The rising head of a pH robot is built on one slide, 60 a year. On its front face, with x 0 on the electrode's axis and z 0 under the motor's shelf, it carries behind a 100 mm rail, 7 wide, centred at (4, -57) with M2 every 15, a flag pin at (21.5, -82.5), an M3 stop screw at (10, -110) and a cable guide (M3 at (-3, 3), peg at (-1, 11)); in front a 30 mm rail centred at (0, 28) with M2 at ±7.5, a sensor (M3 at x ±3.5, z -5.5), a 3 mm stop dowel at (-5.5, 11), and the shelf, 6 thick, x 10.5 to 39.5, reaching 1 behind the face, with M3 at x 16 and 27, z 3. A cover is screwed on from the left (M3, x -12, z 18); the room is x -13 to 41, and z -127 upward, and the motor thrusts 60 N at x 25, 20 ahead.

Labware limits how far the slide may reach down, and the rails need both faces flat. I mill it from 6061, 6 mm thick, first from the long rail's side, then turned over, then on edge for the cover's thread, and anodise it black.

The main part is a tongue 22 mm wide that ends at z -121. Ears reach out only where a neighbour needs them: for the flag, for the shelf, and on the left for the cover's screw, the stop dowel and the cable guide. Each rail seats against two pressed dowels beside it.

The shelf stands on the lower flank of a groove 1 mm deep. The motor's downward thrust goes into that flank, not into the two M3 screws. They hold the shelf against tilting, and carry the slide's weight and the thrust when the head is driven up.

The thrust bends the tongue with 60 N x 23 mm = 1.4 N m. Where a rail screw and a dowel lie almost side by side, 17 mm of width remain: 1,380 / 102 = 14 MPa, without counting the steel rail. The motor also stands 21 mm to the right of the tongue's middle. That bends the tongue sideways with 60 N x 21 mm = 1.3 N m, and the same section, with 400 mm³ in that direction, gets 1,260 / 400 = 3 MPa more. The sum of 17 MPa is far below the 240 MPa at which 6061-T6 yields.

The part in build123d (millimetres):

```python
"""Z slide. Its x and y are the brief's x and z; z = 0 is the front face, and the slide lies behind it, toward -z."""

from build123d import *

PITCH = {2: 0.4, 2.5: 0.45, 3: 0.5, 4: 0.7, 5: 0.8, 6: 1, 8: 1.25, 10: 1.5, 12: 1}
CLEARANCE = {2: 2.4, 2.5: 2.9, 3: 3.4, 4: 4.5, 5: 5.5, 6: 6.6}
PIN_PRESS = 2.97
RAILS = {12: (12, 8, 25, 3, 6, 4.5), 9: (9, 6.5, 20, 3, 6, 3.5), 7: (7, 4.8, 15, 2, 4.2, 2.3)}
FORK_HOLES = [(12.5, -3.5), (12.5, 3.5)]
SHELF_X, SHELF_Y, SHELF_T = (10.5, 39.5), (-14.5, 23), 6
SHELF_SCREW_XS, SHELF_GROOVE = (16, 27), 8  # the shelf stands on the lower flank of a groove in the slide
SLIDE_Y, SLIDE_T, TONGUE_X, TONGUE_BOTTOM = 22, 6, (-7, 15), -121
SLIDE_EAR, SLIDE_EAR_Z, SLIDE_WING_Z = -12, (-7, 23), (-3, 12)
SHROUD_SEATS = [(SLIDE_EAR, SLIDE_Y + SLIDE_T / 2, 18), (SHELF_X[1], 19, SHELF_T / 2)]  # the cover's two screws
Z_RAIL_X = 4
Z_RAIL_Z = -57
Z_RAIL_L = 100
Z_RAIL_PINS, Z_STOP, Z_FLAG = [(9, -74), (9, -14)], (10, -110), (21.5, -82.5)  # beside the rail, the stop screw meets the block's leg before the flag meets its fork
GUIDE_AT = (-3, 3)
GUIDE_PEG = (-1, 11)
FLOAT_RAIL_Z = 28
FLOAT_RAIL_L = 30
FLOAT_RAIL_PINS = [(5, 17), (5, 39)]
FLOAT_STOP = (-5.5, 11)
CRASH_FLAG = (0, 5)
CRASH_FORK_Z = 7
UP = (0, 0, 1)
LEFT = (-1, 0, 0)
RIGHT = (1, 0, 0)
AFT = (0, 1, 0)
UNDER = (Align.CENTER, Align.CENTER, Align.MAX)
CUT = Mode.SUBTRACT


def at(point, normal=UP, x=None):
    """A place whose z axis is the normal."""
    return Location(Plane(origin=point, z_dir=normal, x_dir=x or (AFT if normal[0] else RIGHT)))


def on(z, points, normal=UP):
    """Places at the points (x, y) of the level z."""
    return [at((x, y, z), normal) for x, y in points]


def mid(span):
    return sum(span) / 2


def drill(places, d, depth):
    with Locations(*places):
        Cylinder(d / 2, depth, align=UNDER, mode=CUT)


def tap_blind(places, m, depth):
    """A thread of that depth, with its core hole three pitches deeper."""
    drill(places, m, depth)
    drill(places, m - PITCH[m], depth + 3 * PITCH[m])


def outline(points, radius=0, plane=Plane.XY):
    """A polygon's face; its corners have the radius, or their own as a third number."""
    with BuildSketch() as sketch:
        Polygon(*[p[:2] for p in points], align=None)
        for p in points:
            if r := p[2] if len(p) > 2 else radius:
                fillet(sketch.vertices().sort_by_distance((*p[:2], 0))[0], r)
    face = sketch.face()
    return plane * (face if face.normal_at().Z > 0 else -face)


def rail_holes(size, length):
    pitch = RAILS[size][2]
    count = (length - 10) // pitch + 1
    return [((k - (count - 1) / 2) * pitch, 0) for k in range(count)]


def fork_holes(fork):
    return [tuple((fork * Location(hole)).position)[:2] for hole in FORK_HOLES]


Z_RAIL_SCREWS = [(Z_RAIL_X, Z_RAIL_Z + along) for along, _ in rail_holes(7, Z_RAIL_L)]
FLOAT_RAIL_SCREWS = [(0, FLOAT_RAIL_Z + along) for along, _ in rail_holes(7, FLOAT_RAIL_L)]
CRASH_FORK = Location((CRASH_FLAG[0], CRASH_FORK_Z, 0), (0, 0, -90))

(left, right), (low, high), (heel, shoulder) = TONGUE_X, SLIDE_WING_Z, SLIDE_EAR_Z
ear, wing, top, neck = Z_FLAG[0] + 4, SHELF_X[1] - 0.5, FLOAT_RAIL_Z + FLOAT_RAIL_L / 2, FLOAT_RAIL_PINS[0][0] + 4
with BuildPart() as slide:
    extrude(outline([(left, TONGUE_BOTTOM, 2), (right, TONGUE_BOTTOM, 2), (right, Z_FLAG[1] - 3.5, 3.5), (ear, Z_FLAG[1] - 3.5), (ear, Z_FLAG[1] + 3.5),
                     (right, Z_FLAG[1] + 3.5, 3.5), (right, low, 3.5), (wing, low), (wing, high), (neck, high, 3.5), (neck, top), (left, top, 6),
                     (left, shoulder, 3.5), (SLIDE_EAR, shoulder), (SLIDE_EAR, heel), (left, heel, 3.5)], 1), -SLIDE_T)
    with BuildSketch():
        with Locations((mid(SHELF_X), SHELF_GROOVE / 2)):
            SlotCenterToCenter(SHELF_X[1] - SHELF_X[0], SHELF_GROOVE)
    extrude(amount=SLIDE_Y - SHELF_Y[1], mode=CUT)
    drill(on(0, Z_RAIL_SCREWS + FLOAT_RAIL_SCREWS), 2, SLIDE_T)
    drill(on(0, [Z_STOP, GUIDE_AT] + fork_holes(CRASH_FORK)), 3, SLIDE_T)
    drill(on(0, Z_RAIL_PINS + FLOAT_RAIL_PINS + [Z_FLAG, FLOAT_STOP]), PIN_PRESS, SLIDE_T)
    drill(on(0, [GUIDE_PEG] + [(x, SHELF_T / 2) for x in SHELF_SCREW_XS]), CLEARANCE[3], SLIDE_T)
    tap_blind([at((SLIDE_EAR, SHROUD_SEATS[0][2], -SLIDE_T / 2), LEFT)], 3, 6)

result = slide.part
```
